- Rear end of a slide-in electronics tray, inside a dry tube of 86.4 mm bore.
- It guides the tray down the tube, carries its rear half (about 32 N at water entry), and holds the plug that connects as the tray slides home.
- Datum: tube axis.
- Tray: two tabs 14 wide and 3 thick, 16 mm either side, centred 5.5 mm below the axis.
- Plug: body 38 x 12 mm, centred 19 mm above the axis, passing through. Its flange lies on the rear face with M3 screws 25 mm either side, at the same height.
- The plug's push comes on this part each time the tray goes in.
- Dry air. Two a year.

The plug has to arrive in line with its socket, so this plate is also the tray's guide. A disc of 86 mm leaves 0.2 mm all round in the bore.

I cut it by laser from 3 mm birch plywood. It glues well to the tray, slides on aluminium without scoring it, and is varnished.

The slots for the tabs are 0.15 mm larger than the tabs each way. The plug's body passes through a 38.6 x 12.6 mm opening, with 3.4 mm screw holes beside it. Apart from these openings the upper part stays solid, because the plug pushes there. Only the segment more than 21 mm below the axis is cut away, inside a 5 mm rim that still bears on the tube.

With the tabs alone, the plate's hold on the tray is too weak for the plug. The push comes 24.5 mm above the tabs, and then only their glue keeps the plate from tipping forward. At 50 N, my estimate for the plug, that is 1.2 N m, or about 410 N at a lever of 3 mm. On the 84 mm² under the two tabs it makes 4.9 MPa, where birch plywood shears between its plies at 2 to 3 MPa. So two triangular birch blocks, 20 x 20 mm and 8 mm wide, are glued into the corner between the tray's upper side and the plate's front face, centred 34 mm either side, clear of the plug's screws. They go in once the plate sits on the tray, before the varnish. On their two feet of 20 x 8 mm the same 1.2 N m makes about 1.1 MPa at the ends, without counting the tabs.

The part in CadQuery (millimetres):

```python
"""Sled end plate."""

import cadquery as cq

CLEAR = {2: 2.2, 3: 3.4, 4: 4.5}
PLY = 3
STANDOFF_Y = -15
DOCK_X = 25
DOCK_Y = 19
DOCK_BODY = (38, 12)
SLED_RING_D = 86
SLED_RIM = 5
DECK_TOP = -4
DECK_TAB, DECK_TAB_X, TAB_PLAY = 14, 16, 0.15
BLOCK_SIDE, BLOCK_WIDTH, BLOCK_X = 20, 8, 34
POSTS = [(side * DOCK_X, DOCK_Y) for side in (-1, 1)]


def sled_ring(closed_top):
    """A disc with slots for the tray's tabs; a closed top leaves one window, below them."""
    inside, low, high = SLED_RING_D / 2 - SLED_RIM, STANDOFF_Y - 6, SLED_RING_D if closed_top else DECK_TOP + 4
    band = cq.Workplane("XY").center(0, (low + high) / 2).rect(SLED_RING_D, high - low).extrude(PLY)
    windows = cq.Workplane("XY").circle(inside).extrude(PLY).cut(band).edges("|Z").fillet(3)
    tab_slots = (
        cq.Workplane("XY")
        .pushPoints([(side * DECK_TAB_X, DECK_TOP - PLY / 2) for side in (-1, 1)])
        .rect(DECK_TAB + TAB_PLAY, PLY + TAB_PLAY)
        .extrude(PLY)
    )
    return cq.Workplane("XY").circle(SLED_RING_D / 2).extrude(PLY).cut(windows).cut(tab_slots)


dock = (
    cq.Workplane("XY")
    .center(0, DOCK_Y)
    .rect(DOCK_BODY[0] + 0.6, DOCK_BODY[1] + 0.6)
    .extrude(PLY)
    .edges("|Z")
    .fillet(2)
)
post_holes = cq.Workplane("XY").pushPoints(POSTS).circle(CLEAR[3] / 2).extrude(PLY)
plate = sled_ring(True).cut(dock).cut(post_holes)

for side in (-1, 1):  # birch blocks on the front face, glued to the tray's upper side against the plug's push
    block = (
        cq.Workplane("YZ", origin=(side * BLOCK_X, 0, 0))
        .polyline([(DECK_TOP, 0), (DECK_TOP, -BLOCK_SIDE), (DECK_TOP + BLOCK_SIDE, 0)])
        .close()
        .extrude(BLOCK_WIDTH / 2, both=True)
    )
    plate = plate.union(block)

result = plate
```
